Behind a robot's bumper sit two small depth cameras, 90 g each, that look forward and up. Each needs one of these parts to hold it from behind; 600 a year.

Measured in mm from the centre of the camera's rear face, y rearward, z up:
- The rear face is 90 x 25 and leans back 24 degrees from upright. Two M3 threads lie on its long centre line at x ±22.5.
- Two tapped M4 bosses hang from the bumper's top at x ±22, y 18. Their lower faces are level, at z 14.
- All screws go in from behind or below.
- A steel plate's edge lies level with the bosses' faces, 6 degrees askew to the camera: at y 33 behind its middle and y 28 behind its nearer end; do not reach it.
- The camera's aim must not shift as the robot rolls over sills.

Two flat faces at a fixed angle are all this takes, so it is a strip folded once. DC01 sheet, 1.21 thick and laser-cut, is stiff enough for 90 g over so short a reach. Zinc plating protects it.

One leg lies flat under the bosses, the other flat against the camera's back. As that back leans 24 degrees from upright, the fold is 66 degrees. This angle sets how far up the camera looks, so nothing has to be adjusted.

The strip is 57 wide, which leaves 6 of metal beyond the centres of the camera's holes. Those are 3.4 for M3, and the bosses' are 4.5 for M4. The level leg runs 7 past its screws and ends at y 25, short of the plate. The leaning leg ends 7 below the camera's screws, because nothing further down needs support. The piece is symmetrical, so left and right are the same.

CAD program (build123d, mm):

```python
"""Pod bracket.

y runs rearward and z up. The origin lies on the camera's axis, 35 ahead of its rear face, whose centre is at y 31.97, z -14.24.
"""

from build123d import *

skin_t = 1.21
plate_t = 4.76
clearance = {3: 3.4, 4: 4.5, 6: 6.6, 8: 9}  # ISO 273, medium
castor_h = 128
base_z = castor_h
base_top = base_z + plate_t
bumper_lean = 24
camera_w = 25
camera_holes = 45
pod_z = 133
pod_camera_depth = 10
pod_bosses = [(22, 50), (-22, 50)]
SIDES = (1, -1)
pod_face = Rot(90 - bumper_lean, 0, 0)


def bent_section(points, t, radius=None):
    """Section of a bent sheet. The points run along one face, and the metal lies to their left."""
    radius = radius or t
    near = [Vector(p) for p in points]
    lefts = [Vector(0, 0, 1).cross((b - a).normalized()) for a, b in zip(near, near[1:])]
    mitres = [lefts[0], *[(a + b) / (1 + a.dot(b)) for a, b in zip(lefts, lefts[1:])], lefts[-1]]
    far = [p + m * t for p, m in zip(near, mitres)]
    with BuildSketch() as section:
        Polygon(*near, *far[::-1], align=None)
        for k in range(1, len(near) - 1):
            outer, inner = (near[k], far[k]) if lefts[k - 1].cross(lefts[k]).Z > 0 else (far[k], near[k])
            fillet(section.vertices().sort_by_distance(inner)[0], radius)
            fillet(section.vertices().sort_by_distance(outer)[0], radius + t)
    return section.sketch


seat = pod_face * Pos(0, 0, -pod_camera_depth - camera_w)
level = base_top - pod_z
screws = pod_bosses
thread = 4
overhang = 7

low, high = ((seat * Pos(0, y)).position for y in (-7, camera_w / 2))
knee = low + (high - low) * ((level - low.Z) / (high.Z - low.Z))
section = bent_section([(screws[0][1] + overhang, level), (knee.Y, level), (low.Y, low.Z)], skin_t)
with BuildPart() as bracket:
    extrude(Plane.YZ * section, amount=camera_holes / 2 + 6, both=True)
    with Locations(*[seat * Pos(s * camera_holes / 2, 0) for s in SIDES]):
        Hole(clearance[3] / 2, 2 * skin_t)
    with Locations(*[(x, y, level) for x, y in screws]):
        Hole(clearance[thread] / 2, 2 * skin_t)

result = bracket.part
```
